Wound with 225 turns of 0.112 mm enamelled wire, this former insulates a coil inside a steel motor can and carries its two terminals. Heights are from the inside of the can's floor. The can's bore is Ø14 with an R0.4 corner at the floor. A steel yoke lies from 4 to 4.5 mm and has a slot 4.7 mm wide, open outward from 6.15 mm off the axis. In line with the slot, the can's wall has a notch, also 4.7 mm wide, from 2.8 mm up to the open rim at 4.5 mm; the terminals and the coil's ends pass through it. Steel claws rise from floor and yoke inside Ø9.5, with R0.4 at their roots.

Two pins, Ø0.4 × 3 mm, point outward 3.95 mm high, at 0.55 mm to one side and 1.65 mm to the other of the slot's middle. They enter a board whose underside is 8.3 mm from the axis. The coil may reach 111 °C. Number needed: 60,000 a year.

PA6 insulates, fills thin walls and holds the pins, which are moulded in. Its life at 111 °C must be proven by an ageing test. The mould parts through the axis, with two slides that meet in the bore.

The bobbin is 4 mm high and fills the room under the yoke. Walls of 0.6 mm leave a winding space 2.8 mm high between the Ø10.8 hub and the Ø13.8 flanges; the copper fills a little over half of it. The Ø9.6 bore clears the claws, and 0.3 mm chamfers at both ends clear their bent roots. Another chamfer, of 0.25 mm, clears the can's corner but for 0.003 mm.

The terminal block, 4.6 mm wide and 1.1 mm thick, rises through the yoke's slot and so keys the two together. Through the can's notch it reaches 7.9 mm from the axis, 0.4 mm short of the board, and holds each pin over 1.2 mm.

The part in FreeCAD (millimetres):

```python
"""Bobbin."""

import FreeCAD as App
import Part
from FreeCAD import Vector

CAN_H = 5
YOKE_T = 0.5
TERMINAL_W, TERMINAL_T, TERMINAL_R = 4.6, 1.1, 7.9
TERMINAL_ROOT_R = 6.2
BOBBIN_H = CAN_H - 2 * YOKE_T
BOBBIN_D, BOBBIN_BORE_D = 13.8, 9.6
BOBBIN_WALL = 0.6
BOBBIN_CHAMFER, BOBBIN_FILLET, BOBBIN_EDGE = 0.3, 0.2, 0.25
COIL_L = BOBBIN_H - 2 * BOBBIN_WALL
PIN_D, PIN_L = 0.4, 3
PIN_ROW = (-0.55, 1.65)  # off centre, so that the pins of the two phases stand staggered
PIN_DEPTH = 1.2  # moulded in
PIN_Z = CAN_H - TERMINAL_T / 2
PIN_PLACES = [Vector(TERMINAL_R - PIN_DEPTH, y, PIN_Z - YOKE_T) for y in PIN_ROW]  # in the bobbin

core_r = BOBBIN_BORE_D / 2 + BOBBIN_WALL
bobbin = Part.makeCylinder(core_r, BOBBIN_H)
bobbin = bobbin.multiFuse([
    Part.makeCylinder(BOBBIN_D / 2, BOBBIN_WALL),
    Part.makeCylinder(BOBBIN_D / 2, BOBBIN_H - BOBBIN_WALL - COIL_L, Vector(0, 0, BOBBIN_WALL + COIL_L)),
]).removeSplitter()

core_edges = [e for e in bobbin.Edges
              if isinstance(e.Curve, Part.Circle) and abs(e.Curve.Radius - core_r) < 0.01]
bobbin = bobbin.makeFillet(BOBBIN_FILLET, core_edges)
bottom_edges = [e for e in bobbin.Edges if abs(e.CenterOfMass.z) < 0.01]
bobbin = bobbin.makeChamfer(BOBBIN_EDGE, bottom_edges)  # clears the can's corner

# chamfers clear the claws' knees
bore_r = BOBBIN_BORE_D / 2
bobbin = bobbin.cut(Part.makeCylinder(bore_r, BOBBIN_H))
for z, direction in ((0, Vector(0, 0, 1)), (BOBBIN_H, Vector(0, 0, -1))):
    bobbin = bobbin.cut(Part.makeCone(bore_r + BOBBIN_CHAMFER, bore_r, BOBBIN_CHAMFER, Vector(0, 0, z), direction))

# terminal block: it keys yoke and can
terminal = Part.makeBox(TERMINAL_R - TERMINAL_ROOT_R, TERMINAL_W, TERMINAL_T,
                        Vector(TERMINAL_ROOT_R, -TERMINAL_W / 2, BOBBIN_H + YOKE_T - TERMINAL_T))
bobbin = bobbin.fuse(terminal).removeSplitter()

for place in PIN_PLACES:
    bobbin = bobbin.cut(Part.makeCylinder(PIN_D / 2, PIN_L, place, Vector(1, 0, 0)))

result = bobbin
Part.show(result)
```
